The ankle hinge of a swimming foot needs plain bearings, one from each side of a 13 mm thick titanium tongue that is bored to 14 mm. We use 2,400 a year.

A fixed steel pin with an 11.96 mm journal runs through them. The tongue sits between two cheeks 15.1 mm apart and has to be kept centred, without metal rubbing on metal of its own kind. Water and sand must be able to leave the gaps.

Together the two carry 16 kN at proof load. The joint turns only when unloaded, through 70 degrees, by hand and with grease. It lives in sea water and pools. Play on the journal should end up near 0.04 mm once everything is fitted.

Slow, unloaded turning and high static pressure suit solid phosphor bronze, which also stands sea water. I turn the outside and bore in one holding, so they run true.

The sleeve is 6.4 mm long, so two of them nearly meet inside the tongue. About 5.8 mm of each is backed: 16,000 / (2 × 12 × 5.8) = 115 MPa, against a yield of 350 in drawn bar. The outside is 14.04 mm for a press fit. I expect pressing to close the bore by 0.03 mm, so it is made 12.03 mm, and leaves 0.04 mm on the journal.

A flange 18 mm across and 1 mm thick serves as the thrust washer. Two of them leave 0.1 mm of side play between the cheeks, and hold open a 1 mm gap through which sand can wash out.

The model, in build123d:

```python
"""Bush. At its free sizes; the flange's underside lies on z = 0."""

import math
from build123d import *

LEAD_IN = 0.5  # at the mouth of a bore, if no other is given
SHORT_LEAD = 0.3  # where the bearing length counts
PIVOT_D = 12
BUSH_OD, BUSH_PRESS, BUSH_LENGTH, BUSH_FLANGE_D, BUSH_FLANGE = 14, 0.04, 6.4, 18, 1
BUSH_CLOSURE = 0.03  # pressing closes a bush by this much, so it is bored that much over the pivot's size
BASE = (Align.CENTER, Align.CENTER, Align.MIN)


def tan(degrees):
    return math.tan(math.radians(degrees))


def bore(mouth, d, depth, lead=LEAD_IN, point=180):
    """The room of a hole behind the plane mouth, with its lead-in and the point of the drill."""
    wall = [(d / 2, -depth), (d / 2, -lead), (d / 2 + lead, 0)]
    with BuildPart(mode=Mode.PRIVATE) as room:
        with BuildSketch(Plane.XZ):
            Polygon((0, 0), (0, -depth - d / 2 * tan(90 - point / 2)), *dict.fromkeys(wall), align=None)
        revolve(axis=Axis.Z)
    return room.part.moved(mouth.location)


with BuildPart() as bush:
    with Locations((0, 0, -BUSH_LENGTH)):
        Cylinder((BUSH_OD + BUSH_PRESS) / 2, BUSH_LENGTH, align=BASE)
    chamfer(bush.edges().sort_by(Axis.Z)[0], SHORT_LEAD)
    Cylinder(BUSH_FLANGE_D / 2, BUSH_FLANGE, align=BASE)
    add(bore(Plane.XY.offset(BUSH_FLANGE), PIVOT_D + BUSH_CLOSURE, BUSH_LENGTH + BUSH_FLANGE, SHORT_LEAD), mode=Mode.SUBTRACT)

result = bush.part
```
